Three spur gears in a rotary table's drives sit on keyed shaft ends and must be kept from sliding off, each by one M6 screw in the shaft's end; at 30 tables a year that makes 90 of this part. Each shaft stops 0.2 mm short of its gear's outer face, two shafts are 17 mm and one is 19 mm in diameter, and the largest keyway's corners reach 12.6 mm from the axis. The smallest gear's tooth roots lie on 32.2 mm, and in the tightest place there is a space 30 mm across and 9 mm deep in front of the gear for this part and the screw's head; the gears have straight teeth, so they put no steady thrust on it, and they run in oil.

One size serves all three shafts, so the largest keyway and the smallest gear set the diameter. At 26 mm the washer reaches 13 mm from the axis: it covers the keyway's corners at 12.6 mm and keeps the key in, yet stays inside the tooth roots at 16.1 mm.

The shaft ends 0.2 mm below the gear's face, so the washer bears on the gear and the screw clamps it instead of bottoming on the shaft. The 6.6 mm hole clears an M6 screw.

With straight teeth there is only the screw's pull to carry. Over the 19 mm bore a flat disc of 2 mm C45 yields right through at about 4 kN, and an M6 screw at its usual 10 N m pulls with some 9 kN, which would dish the washer onto the shaft's end. So the screw is set with threadlocker and tightened to 3 N m only: it then pulls with about 2.5 kN, plenty for gears without thrust, and dishes the washer by less than 0.1 mm. At that torque 2 mm is enough, laser-cut and deburred, and it leaves 7 mm of the depth for the screw's head.

The part in CadQuery (millimetres):

```python
"""Gear washer."""

import cadquery as cq

CLEARANCE = {3: 3.4, 4: 4.5, 5: 5.5, 6: 6.6, 8: 9, 10: 11, 12: 13.5}

END_WASHER_T = 2
d = 26
screw = 6

washer = (
    cq.Workplane("XY")
    .circle(d / 2)
    .circle(CLEARANCE[screw] / 2)
    .extrude(END_WASHER_T)
)

result = washer
```
